- It holds one flank of a gas cylinder on a cart; a mirrored part holds the other.
- Datum: the cylinder's axis on the cart's platform. The cylinder is 230 mm in diameter and weighs 60 kg.
- Cabinet side: a flat tube, 100 x 20 mm, its face 120 mm from the axis. M6 screws sit 36 mm to the side, 117 and 677 mm above the platform.
- Platform: M6 holes 118 mm toward the cabinet and 81 mm to the side, and 92 mm and 107 mm.
- Two straps, 22 mm wide, go round the cylinder 177 and 762 mm above the platform. Their looped ends fasten to this part.
- Load: a hard stop throws the cylinder outward with 590 N, at its mass centre about 600 mm above the platform. Four strap ends share it, the upper two taking the most.
- 300 a year.

The part has to get from the flat tube behind the cylinder round to its flank. Two bends of 45° do this in one sheet: a flange on the tube, a slanting web, and a flange along the flank. The web passes the cylinder with 6 mm to spare, and the flank flange with about 4 mm, so the cylinder doesn't scrape the paint.

I laser-cut it from 3 mm 5052, which folds without cracking at a 3 mm radius. A third bend turns the foot outward, away from the cylinder, where its two screws can be reached.

Each strap passes through a 4 x 23 mm slot. The 16 mm of sheet outside the slot hold its loop. The upper strap takes 590 x (600 - 177) / (762 - 177) = 427 N, so each of its loops carries about 215 N. Nine openings turn the web into a lattice and save weight; the struts between them slant. The top steps down from 922 mm at the cabinet toward the flank. All holes are cut flat, before folding.

The part in CadQuery (millimetres):

```python
"""Door-side upright.

X runs along the web from its corner with the back flange, Y up, and Z away from the cylinder.
The platform lies at Y = 183, and the cylinder's axis at X = 44.5, Z = -120.9.
"""

from math import cos, radians, sin, tan
import cadquery as cq

PLATFORM_Z = 183
REAR_POST_Y = 36
RACK_T, RACK_BACK_X, RACK_BACK_Y, RACK_SIDE_Y, RACK_END_X, RACK_ANGLE = 3, 603, (22, 54), 119, 710, 45
RACK_TOP, RACK_FOOT, RACK_BOLT_Y, RACK_BOLT_Z = (1105, 1080, 1030), 30, REAR_POST_Y, (300, 860)
RACK_FOOT_AT = (0.2, 0.6)  # bolts, as parts of the web's width
RACK_CUT, RACK_CUT_Z, RACK_CUT_PITCH = (56, 66, 22), 643, (78, 274)  # width, long side, short side
STRAP_Z = (360, 945)
STRAP_W = 22
STRAP_X = 692


def k_factor(radius, t):
    return 0.38 if radius <= t else 0.43 if radius <= 3 * t else 0.5


def allowance(angle, radius, t):
    return radians(abs(angle)) * (radius + k_factor(radius, t) * t)


RACK_WEB = (RACK_SIDE_Y - RACK_BACK_Y[1]) / sin(radians(RACK_ANGLE))

t, setback = RACK_T, RACK_T * tan(radians(RACK_ANGLE / 2))
arc = allowance(RACK_ANGLE, t, t)
relief = 4 - arc + 2 * setback  # from a flange's corner with the web to the step in its top edge
knee = PLATFORM_Z + 2 * t
low, (tab, high, tip) = knee + t, RACK_TOP
wide, long, short = (v / 2 for v in RACK_CUT)
c, s = cos(radians(RACK_ANGLE)), sin(radians(RACK_ANGLE))

# The lattice web
web = (
    cq.Workplane("XY")
    .polyline([
        (setback, low), (6, low), (6, knee), (RACK_WEB - 6, knee), (RACK_WEB - 6, low), (RACK_WEB - setback, low),
        (RACK_WEB - setback, tip + 12), (RACK_WEB - 3, tip + 12), (3, high), (setback, high),
    ])
    .close()
    .extrude(t)
)
for k in range(9):
    z = RACK_CUT_Z + (k // 3 - 1) * RACK_CUT_PITCH[1] + (k % 3 - 1) * RACK_CUT_PITCH[0]
    a, b = (short, long) if k % 2 else (long, short)
    window = (
        cq.Sketch()
        .polygon([(-wide, -a), (wide, -b), (wide, b), (-wide, a), (-wide, -a)])
        .vertices()
        .fillet(3)
    )
    web = web.cut(cq.Workplane("XY", origin=(RACK_WEB / 2, z, 0)).placeSketch(window).extrude(t))

# The foot, with its bend
r45 = sin(radians(45))
foot = (
    cq.Workplane("YZ", origin=(6, 0, 0))
    .moveTo(knee, 0)
    .threePointArc((knee - 2 * t * r45, 2 * t - 2 * t * r45), (PLATFORM_Z, 2 * t))
    .lineTo(PLATFORM_Z, RACK_FOOT)
    .lineTo(PLATFORM_Z + t, RACK_FOOT)
    .lineTo(PLATFORM_Z + t, 2 * t)
    .threePointArc((knee - t * r45, 2 * t - t * r45), (knee, t))
    .close()
    .extrude(RACK_WEB - 12)
    .edges("|Y and >Z")
    .fillet(4)
)
foot_bolts = (
    cq.Workplane("XZ", origin=(0, PLATFORM_Z, 0))
    .pushPoints([(RACK_WEB * f, RACK_FOOT - 10) for f in RACK_FOOT_AT])
    .circle(3.5)
    .extrude(-t)
)
foot = foot.cut(foot_bolts)

# The back flange
back_end = RACK_BACK_Y[0] - RACK_BACK_Y[1]
back_sketch = (
    cq.Sketch()
    .polygon([
        (back_end, low), (-setback, low), (-setback, high), (-relief, high),
        (-relief, tab), (back_end, tab), (back_end, low),
    ])
    .vertices(">Y")
    .fillet(2)
    .reset()
    .push([(RACK_BOLT_Y - RACK_BACK_Y[1], z) for z in RACK_BOLT_Z])
    .circle(3.5, mode="s")
)
back = cq.Workplane(cq.Plane((0, 0, 0), (c, 0, s), (-s, 0, c))).placeSketch(back_sketch).extrude(t)
back_bend = (
    cq.Workplane("YZ", origin=(setback, 0, 0))
    .moveTo((low + high) / 2, t / 2)
    .rect(high - low, t)
    .revolve(RACK_ANGLE, (0, -t), (-1, -t))
)

# The strap flange
corner_x = RACK_BACK_X + RACK_WEB * c
strap_end = RACK_END_X - corner_x
strap_sketch = (
    cq.Sketch()
    .polygon([
        (setback, low), (strap_end, low), (strap_end, tip - 4),
        (relief, tip + 12), (setback, tip + 12), (setback, low),
    ])
    .vertices(cq.NearestToPointSelector((strap_end, tip - 4, 0)))
    .fillet(14)
    .reset()
    .push([(STRAP_X - corner_x, z) for z in STRAP_Z])
    .rect(4, STRAP_W + 1, mode="s")
)
strap = cq.Workplane(cq.Plane((RACK_WEB, 0, 0), (c, 0, -s), (s, 0, c))).placeSketch(strap_sketch).extrude(t)
strap_bend = (
    cq.Workplane("YZ", origin=(RACK_WEB - setback, 0, 0))
    .moveTo((low + tip + 12) / 2, t / 2)
    .rect(tip + 12 - low, t)
    .revolve(RACK_ANGLE, (0, -t), (1, -t))
)

result = web.union(foot).union(back_bend).union(back).union(strap_bend).union(strap)
```
